The dust container of a small vacuum robot needs a lid that comes off for emptying. Coordinates in mm: robot's centre at floor level, y forward.

- Container rim at z57.8: 128.9 wide, front edge y−1.4, rear arc radius 91.6, wall 1.2. Two hollows for finger and thumb, 23 wide at y−34, reach in to x±52.
- In each hollow the container has a lug, 5 wide and 0.9 proud, from the rim down to 8 below it.
- Above: the robot's lid, underside z59.9. Outside the hollows, the well's wall stands at x±66.
- Filter: a 62 mm felt disc, top at z51.2, centre (−2.5,−57.5), on a shallow click fit. It must stay on when the robot is turned over.
- Suction up to 500 Pa inside.
- The container is lifted by its hollows and must not open then.
- Opened weekly by hand; 200,000 a year.

The lid above leaves 2.1 mm, so the cover is a flat plate 1.2 mm thick, moulded in PP, which bends often without breaking. Suction pulls it down onto the rim. A lip reaches 3 mm into the container with 0.15 mm of play, which centres the plate and lengthens the leak path.

Two spring loops, 10.6 mm wide and 1.5 thick, hang in the hollows. The bar at each loop's foot is bevelled, rides over the lug and catches under it by about 0.6 mm. The fingers that lift the container press on these loops, so lifting holds them shut. A nail flicks them open. The mould reaches down through each loop's window, so no slide is needed.

Four small ribs hang over the filter's edge and end 0.6 mm above the felt. They don't touch it in use, but stop it from climbing off its click fit when the robot is upside down.

CAD program (build123d, mm):

```python
"""Dust box cover."""

from functools import cache
from math import radians, tan
from build123d import *

WALL = 1.6
THIN = 1.2
DRAFT = 1
CUT = Mode.SUBTRACT
BODY_R = 115
TOP_Z = 61.5
CEILING_Z = TOP_Z - WALL
WELL_W, WELL_FRONT, WELL_R, WELL_Z = 132, -1, 92, 28.6
WELL_RIB = 1.1
BOX_PLAY, BOX_TOP, BOX_LIP_H, BOX_LIP_PLAY = 0.4, 57.8, 3, 0.15
LATCH_W, LATCH_L, LATCH_T, LATCH_LUG_W, LATCH_LUG = 10.6, 8, 1.5, 5, 0.9
BOX_Z = WELL_Z + 0.3
OUTLET_Y = -57.5
OUTLET_R = 30
OUTLET_TOP = 49
FILTER_T = 1
FILTER_STOPS, FILTER_STOP_L, FILTER_STOP_T, FILTER_PLAY = 4, 4, 0.9, 0.6
WAIST_Y, WAIST_X, WAIST_W = -34, 51.5, 24
SCROLL_X = -2.5


def outline(*corners):
    """A polygon; a third number rounds that corner."""
    with BuildSketch() as sketch:
        with BuildLine():
            Polyline(*[c[:2] for c in corners], close=True)
        make_face()
        for x, y, radius in (c for c in corners if len(c) == 3):
            fillet(sketch.vertices().sort_by_distance((x, y, 0))[0], radius)
    return sketch.sketch


def pad(width, length, corner=0, at=(0, 0)):
    """A rectangle, with round corners if a radius is given."""
    with BuildSketch() as sketch:
        with Locations(at):
            RectangleRounded(width, length, corner) if corner else Rectangle(width, length)
    return sketch.sketch


def prism(sketch, z0, z1, mode=Mode.ADD, draft=DRAFT):
    """Extrudes the sketch from z0 to z1, narrowing toward z1."""
    solid = extrude(sketch, abs(z1 - z0), dir=(0, 0, 1), taper=draft, mode=Mode.PRIVATE)
    add(Pos(Z=z0) * (solid if z1 > z0 else solid.mirror(Plane.XY)), mode=mode)


def across(sketch, width, mode=Mode.ADD):
    """Extrudes a (y, z) profile evenly to both sides along x."""
    add(extrude(Plane.YZ * sketch, width / 2, both=True, mode=Mode.PRIVATE), mode=mode)


AT_OUTLET = Pos(SCROLL_X, OUTLET_Y)


def well_plan(grow=0.0, width=WELL_W):
    with BuildSketch() as plan:
        with Locations((0, WELL_FRONT - BODY_R)):
            RectangleRounded(width + 2 * grow, 2 * (BODY_R + grow), 12 + grow)
        Circle(WELL_R + grow, mode=Mode.INTERSECT)
        fillet([v for v in plan.vertices() if v.Y < -WELL_R / 2 and abs(v.X) > width / 3], 12 + grow)
    return plan.sketch


def box_plan(z, grow=0.0):
    """The outside of the dust box at height z."""
    return well_plan(grow - BOX_PLAY - (CEILING_Z - z) * tan(radians(DRAFT)), WELL_W - 2 * WELL_RIB)


def waist(grow=0.0):
    """Cuts the two hollows by which finger and thumb lift the box."""
    for side in (1, -1):
        prism(pad(40, WAIST_W + 2 * grow, 6 + grow, (side * (WAIST_X - grow + 20), WAIST_Y)), BOX_Z, BOX_TOP + THIN, CUT)


LATCH_PLACES = [Pos(side * (WAIST_X + (BOX_TOP - BOX_Z) * tan(radians(DRAFT))), WAIST_Y, BOX_TOP) * Rot(Z=-90 * side) for side in (1, -1)]  # on the rim, with y pointing outward


def latch_window():
    """The opening in a latch of the cover, which takes the box's lug."""
    with BuildPart() as window:
        prism(pad(LATCH_LUG_W + 1.4, 3.2, at=(0, 1.2)), THIN, -LATCH_L - 0.1, draft=3)
    return window.part


def latch():
    """A springy loop, whose bevelled bar rides over the lug."""
    end = -LATCH_L - 3
    with BuildPart() as loop:
        prism(pad(LATCH_W, LATCH_T + 0.9, at=(0, LATCH_T / 2 - 0.35)), 0, THIN)
        prism(pad(LATCH_W, LATCH_T, at=(0, LATCH_T / 2 + 0.1)), 0, end, draft=0.6)
        across(outline((0, end), (LATCH_LUG + 0.1, end), (0, end + 2.2)), LATCH_W, CUT)
    return loop.part


@cache
def make_dust_box_cover():
    """Two latches hold it on, and the suction draws it tight. They lie in the waist, so the hand that lifts the box presses them home; a nail flicks them open."""
    lip = THIN + BOX_LIP_PLAY
    with BuildPart() as cover:
        prism(box_plan(BOX_TOP), BOX_TOP, BOX_TOP + THIN)
        waist()
        with BuildPart():  # the lip drops into the box
            prism(box_plan(BOX_TOP, -lip), BOX_TOP, BOX_TOP - BOX_LIP_H)
            waist(lip)
            with BuildPart(mode=CUT):
                prism(box_plan(BOX_TOP, 0.1 - lip - THIN), BOX_TOP - BOX_LIP_H, BOX_TOP)
                waist(lip + THIN)
        # ribs over the filter's rim keep it on the outlet when the robot is turned over
        with Locations(AT_OUTLET):
            with PolarLocations(OUTLET_R - THIN / 2, FILTER_STOPS, 180 / FILTER_STOPS):
                prism(pad(FILTER_STOP_L, FILTER_STOP_T), BOX_TOP, OUTLET_TOP + THIN + FILTER_T + FILTER_PLAY, draft=0.6)
        with Locations(LATCH_PLACES):
            add(latch())
            add(latch_window(), mode=CUT)
    return cover.part


result = make_dust_box_cover()
```
